Four of these lock the door of a wafer box, 400,000 a year. Each is pushed out by 8 mm and must rise at its tip as it goes, to draw the door in against about 30 N. Take the hinge axis in the locked position as datum. The pushing arm has two hooks, 3 mm wide with 3.2 mm eyes, at 8 mm either side of the middle. Guides stand 44.5 mm apart; outside them, bearings for 3 mm pins reach to 52.5 mm apart. The bearings are level up to 18 mm ahead of the axis and then rise by 1.36 mm in 8 mm. The pocket in the box's rim begins 36 mm ahead and ends at 43 mm, and its roof is 4.1 mm above the axis. It all runs dry on acetal and polycarbonate, outside the seal.

The ramp can do the lifting if the bolt has two pairs of pins. One pair is the hinge axle; the other sits 26 mm ahead and climbs the 1.36 mm, which tilts the bolt by 3°. At 40 mm the top then rises by 40 × sin 3° = 2.1 mm.

The body is a plate 44 mm wide and 3.5 mm thick, 42 mm long ahead of the axle, so about 1 mm stays free in the pocket. A raised land, 12 mm wide, is cut at 3° so that it lies flat on the roof when tilted. The tip is bevelled to find the pocket. Two slots let the arm's hooks reach the axle.

With 30 N at the tip the front pins carry 30 × 40 / 26 = 46 N. Each takes 23 N at most 2 mm out: 46 / 2.65 = 17 MPa. PBT-GF30, injection moulded and parted through the pins' axes, is stiff and strong enough. Its glass may wear the bearings, which a life test must settle.

CAD program (CadQuery, mm):

```python
"""Latch bolt. Origin in the middle of its axle; the tip points to +y, and bears on the pocket's roof with its land."""

import math
import cadquery as cq

PLAY = 0.25
ARM_W = 44
ARM_T = 3.5
KNUCKLE_X = 8
KNUCKLE_W = 3
BOLT_L = 42
BOLT_PIN = 3
PIN_L = 4
RIDER, TILT, NOSE, LAND = 26, 3, 2, 0.3  # a bolt's outer pins ride up ramps and tilt it; bevel and raised land at its tip


def both_sides(half):
    return half + [(-x, y) for x, y in reversed(half) if x]


t = ARM_T / 2
bolt = (
    cq.Workplane("XY")
    .polyline(both_sides([(ARM_W / 2, -t), (ARM_W / 2, BOLT_L - 9), (ARM_W / 2 - 4, BOLT_L)]))
    .close()
    .extrude(t, both=True)
    .edges("|X and <Y")
    .chamfer(0.8)
)

land = [(BOLT_L - back, t + LAND + (back - NOSE) * math.tan(math.radians(TILT))) for back in (6, 0)]  # lies level when the bolt is tilted
bolt = bolt.union(
    cq.Workplane("YZ")
    .polyline([(BOLT_L - 9, 0), (BOLT_L - 9, t), *land, (BOLT_L, 0)])
    .close()
    .extrude(6, both=True)
)
lead_in = (
    cq.Workplane("YZ")
    .polyline([(BOLT_L - NOSE, t + LAND), (BOLT_L, t - 1), (BOLT_L, 5), (BOLT_L - NOSE, 5)])
    .close()
    .extrude(ARM_W, both=True)
)
bolt = bolt.cut(lead_in)

slots = (
    cq.Workplane("XY")
    .pushPoints([(-KNUCKLE_X, 0), (KNUCKLE_X, 0)])
    .slot2D(36, KNUCKLE_W + 2 * PLAY, 90)
    .extrude(t, both=True)
)
bolt = bolt.cut(slots)

# The axle's ends and the riders run in the side bearings
pins = (
    cq.Workplane("YZ")
    .pushPoints([(0, 0), (RIDER, 0)])
    .circle(BOLT_PIN / 2)
    .extrude(ARM_W / 2 + PIN_L, both=True)
)
result = bolt.union(pins)
```
